When a pressure gauge is unscrewed from a gas tank at 0.4 bar, a spring-loaded poppet must shut against this part; with the gauge in place, gas must flow past. It goes into a steel stem from the front: an 11.8 mm bore ends at a ledge, and an M10 × 1 thread runs on for 9.5 mm. The poppet carries a 4 × 1 mm O-ring, whose middle lies 10 mm below the ledge when open and should lie 7.3 mm below it when shut, pressed on with about 4.5 N. Its 3.6 mm nose reaches out through this part toward the gauge, which ends 8 mm above the ledge. Dry insulating gas, indoors; 2,000 a year.

The part has to seal on an O-ring, pass gas round a nose and be screwed in down a narrow bore. Brass C360 turns cleanly to a smooth sealing cone and needs no plating.

An M10 × 1 thread 8 mm long ends in an 11 mm shoulder, 2 mm thick, which lands on the ledge; a groove under the shoulder lets the thread run out. The inner end opens in a 60° cone, 7 mm wide at the mouth. The O-ring touches it at about 5.9 mm diameter, with its middle 0.7 mm inside the mouth: 8 − 0.7 = 7.3 mm below the ledge.

One broached hexagon, 4.05 mm across flats, guides the nose on its flats and passes the gas in its corners: 14.2 mm² less the nose's 10.2 leaves 4 mm². It can't take a 4 mm key as well. The poppet has to go in before the seat, and its nose then fills the hexagon and, when shut, stands 8 + 2.7 − 2 = 8.7 mm out of the head. Even pushed back until its spring is solid, it leaves a key only about 1 mm of hold. So the head has a slot right across the outer face, 2 mm wide and 1 mm deep, for a two-bladed driver 11 mm in diameter. The driver needs a 5 mm bore at least 10 mm deep: the nose stands 8.7 + 1 = 9.7 mm above the slot's floor, and can lean a little in the hexagon. The thread is set in sealant, since gas could otherwise creep along it.

CAD program (OpenSCAD, mm):

```openscad
// Valve seat. Screwed into the stem with sealant. The gas passes the poppet's nose in the corners of the hexagon

$fn = 96;

VALVE_THREAD = 10;
VALVE_L = 8;
VALVE_HEXAGON = 4.05;
VALVE_MOUTH = 7;
VALVE_CONE = 60;

head_d = 11;
head_h = 2;
groove_d = 8.4;
groove_w = 2;
slot_w = 2;
slot_h = 1;
edge = 0.5;
eps = 0.01;

depth = VALVE_MOUTH / 2 / tan(VALVE_CONE / 2);

// Turned piece: both ends chamfered, groove under the head.
module body() {
    rotate_extrude()
        polygon([
            [0, -VALVE_L],
            [VALVE_THREAD / 2 - edge, -VALVE_L],
            [VALVE_THREAD / 2, -VALVE_L + edge],
            [VALVE_THREAD / 2, -groove_w],
            [groove_d / 2, -groove_w],
            [groove_d / 2, 0],
            [head_d / 2, 0],
            [head_d / 2, head_h - edge],
            [head_d / 2 - edge, head_h],
            [0, head_h]
        ]);
}

module hexagon(flats, z0, z1) {
    translate([0, 0, z0])
        cylinder(h = z1 - z0, d = flats / cos(30), $fn = 6);
}

// Conical mouth, its apex at depth above the lower end.
module mouth() {
    translate([0, 0, -VALVE_L - eps])
        cylinder(h = depth + eps, r1 = (depth + eps) * tan(VALVE_CONE / 2), r2 = 0);
}

// Right across the head, for a two-bladed driver whose bore clears the poppet's nose.
module slot() {
    translate([-head_d / 2 - eps, -slot_w / 2, head_h - slot_h])
        cube([head_d + 2 * eps, slot_w, slot_h + eps]);
}

difference() {
    body();
    hexagon(VALVE_HEXAGON, -VALVE_L - eps, head_h + eps);
    mouth();
    slot();
}
```
